Between the case and the cover of a hoist's oil-filled gearbox stands a wall that holds one bearing of each of the four shafts. Both joint faces, 30 mm apart, follow the hull of a 163 mm radius about the main axis and an 89 mm radius about a point 110 mm along x; seven M10 screws and two 8 mm dowels pass through near the edge. On the case side it holds a 6209 bearing (85 x 19 mm) at the origin and a 6307 (80 x 21 mm) at (110, 0); on the cover side a 6006 (55 x 13 mm) at the origin, reaching 10 mm past the joint, and a 6205 (52 x 15 mm) at (52, 62.1). A 20 mm shaft runs on through the wall at the origin, and a 35 mm one at (110, 0). A seat can take some 25 kN, and oil must pass freely between the two sides.

Four bearing seats in one wall, two of them back to back on the same axis, suit a casting: thick where the bearings sit and thin elsewhere. Grey iron is stiff, machines cleanly, and at 150 a year a sand mould is enough.

A 12 mm web lies midway between the joints, with a rim about 30 mm wide for screws and sealing. Round bosses stand on the web with 11 mm or more of wall round the large seats. The boss for the 6006 rises 10 mm above the cover joint. Rim and bosses are drafted both ways from the web's middle, so the pattern draws. Only the 10 mm above the cover joint is drawn straight, as machined; on the pattern it has stock and 3 degrees of draft too.

Four tapered windows, 44 mm across at the web's face, and four 11 mm holes let the oil through. The 11 mm holes also take the screws that hold the casting down while both faces are milled. The 6209 and 6307 seats are 0.3 mm deeper than their bearings, so the shafts can lengthen as they warm.

The part in CadQuery (millimetres):

```python
"""Reducer plate. The wall between the last stage and the first two; oil passes through its windows.

The case joint lies at z = 100 and the cover joint at z = 130."""

from math import acos, cos, degrees, radians, sin, tan
import cadquery as cq

LEAD_IN = 0.5
END_FLOAT = 0.3
PINION_1, GEAR_1 = (2, 14, 0.3), (2, 67, -0.3)
PINION_2, GEAR_2 = (2.5, 13, 0.3), (2.5, 55, -0.3)
PINION_3, GEAR_3 = (4, 12, 0.35), (4, 43, -0.35)


def centres(pinion, gear):
    return pinion[0] * (pinion[1] + gear[1]) / 2


def polar(radius, *angles):
    return [(radius * cos(radians(a)), radius * sin(radians(a))) for a in angles]


REDUCER_R = 163
REDUCER_LOBE_R = 89
JOINT_1 = 100
JOINT_2 = 130
REDUCER_WEB = 12
SHAFT_3 = (centres(PINION_3, GEAR_3), 0)
SHAFT_2 = polar(centres(PINION_1, GEAR_1), degrees(acos((centres(PINION_1, GEAR_1) ** 2 + SHAFT_3[0] ** 2 - centres(PINION_2, GEAR_2) ** 2) / (2 * centres(PINION_1, GEAR_1) * SHAFT_3[0]))))[0]
REDUCER_SCREWS = polar(146, 90, 140, 190, 240, 285) + [(133, 81), (128, -82)]
REDUCER_DOWELS = polar(147, 165, 305)
OIL_WINDOWS, OIL_HOLES = polar(94, 120, 180, 240, 294), polar(112, 90, 150, 210, 316)
OUTPUT_TAIL_BEARING = (45, 85, 19)
THIRD_BEARING = (35, 80, 21)
SECOND_BEARING = (25, 52, 15)
INPUT_BEARING = (30, 55, 13)
INPUT_BEARING_AT = 127


def rounds(spots, d, start, end, draft=0):
    """Cylinders along z, or cones that narrow from start up to end by the draft."""
    return cq.Workplane("XY", origin=(0, 0, start)).pushPoints(spots).circle(d / 2).extrude(end - start, taper=draft)


def seat(spot, d, mouth, floor, lead=LEAD_IN):
    """A bore from its mouth to its floor, with a lead-in."""
    way = 1 if floor > mouth else -1
    return (
        cq.Workplane("XZ", origin=(*spot, 0))
        .polyline([(0, mouth), (d / 2 + lead, mouth), (d / 2, mouth + way * lead), (d / 2, floor), (0, floor)])
        .close()
        .revolve(360, (0, 0, 0), (0, 1, 0))
    )


O = [(0, 0)]


def reducer_outline(z, way, grow=0):
    """The hull of the rim circle and the lobe about the third shaft, on a plane that faces up or down."""
    r1, r2, far = REDUCER_R + grow, REDUCER_LOBE_R + grow, SHAFT_3[0]
    turn = degrees(acos((r1 - r2) / far))
    a, b, c = polar(r1, turn, 180, -turn)
    d, e, f = [(far + x, y) for x, y in polar(r2, -turn, 0, turn)]
    return (
        cq.Workplane(cq.Plane(origin=(0, 0, z), xDir=(1, 0, 0), normal=(0, 0, way)))
        .moveTo(*a)
        .threePointArc(b, c)
        .lineTo(*d)
        .threePointArc(e, f)
        .close()
    )


PLATE_BOSS = INPUT_BEARING_AT + INPUT_BEARING[2]


def reducer_plate_casting():
    """A rim and three bearing bosses on a web."""
    middle = (JOINT_1 + JOINT_2) / 2
    web = middle + REDUCER_WEB / 2
    half = reducer_outline(middle, 1).extrude(JOINT_2 - middle, taper=1)
    half = half.cut(reducer_outline(JOINT_2, -1, -30).extrude(JOINT_2 - web, taper=3))
    for spot, d in (((0, 0), OUTPUT_TAIL_BEARING[1]), (SHAFT_3, THIRD_BEARING[1] + 24), (SHAFT_2, SECOND_BEARING[1] + 6)):
        half = half.union(rounds([spot], d + 24, middle, JOINT_2, draft=3))
    half = half.union(rounds(REDUCER_SCREWS[-2:], 27, middle, JOINT_2, draft=1))
    # the windows are narrowest in the middle of the web
    half = half.cut(rounds(OIL_WINDOWS, 44 - REDUCER_WEB * tan(radians(3)), middle, web, draft=-3))
    plate = half.union(half.mirror("XY", (0, 0, middle)))
    return plate.union(rounds(O, INPUT_BEARING[1] + 14, JOINT_2, PLATE_BOSS))


tail, second = JOINT_1 + OUTPUT_TAIL_BEARING[2] + END_FLOAT, JOINT_2 - SECOND_BEARING[2]
result = (
    reducer_plate_casting()
    .cut(seat((0, 0), OUTPUT_TAIL_BEARING[1], JOINT_1, tail))
    .cut(rounds(O, OUTPUT_TAIL_BEARING[1] - 10, tail, tail + 2))
    .cut(rounds(O, INPUT_BEARING[1] - 6, tail, PLATE_BOSS))
    .cut(seat((0, 0), INPUT_BEARING[1], PLATE_BOSS, INPUT_BEARING_AT))
    .cut(seat(SHAFT_3, THIRD_BEARING[1], JOINT_1, JOINT_1 + THIRD_BEARING[2] + END_FLOAT))
    .cut(rounds([SHAFT_3], THIRD_BEARING[1] - 10, JOINT_1, JOINT_2))
    .cut(seat(SHAFT_2, SECOND_BEARING[1], JOINT_2, second))
    .cut(rounds([SHAFT_2], SECOND_BEARING[1] - 6, second - 2, second))
    .cut(rounds(REDUCER_SCREWS + OIL_HOLES, 11, JOINT_1, JOINT_2))
    .cut(rounds(REDUCER_DOWELS, 8.05, JOINT_1, JOINT_2))
)
```
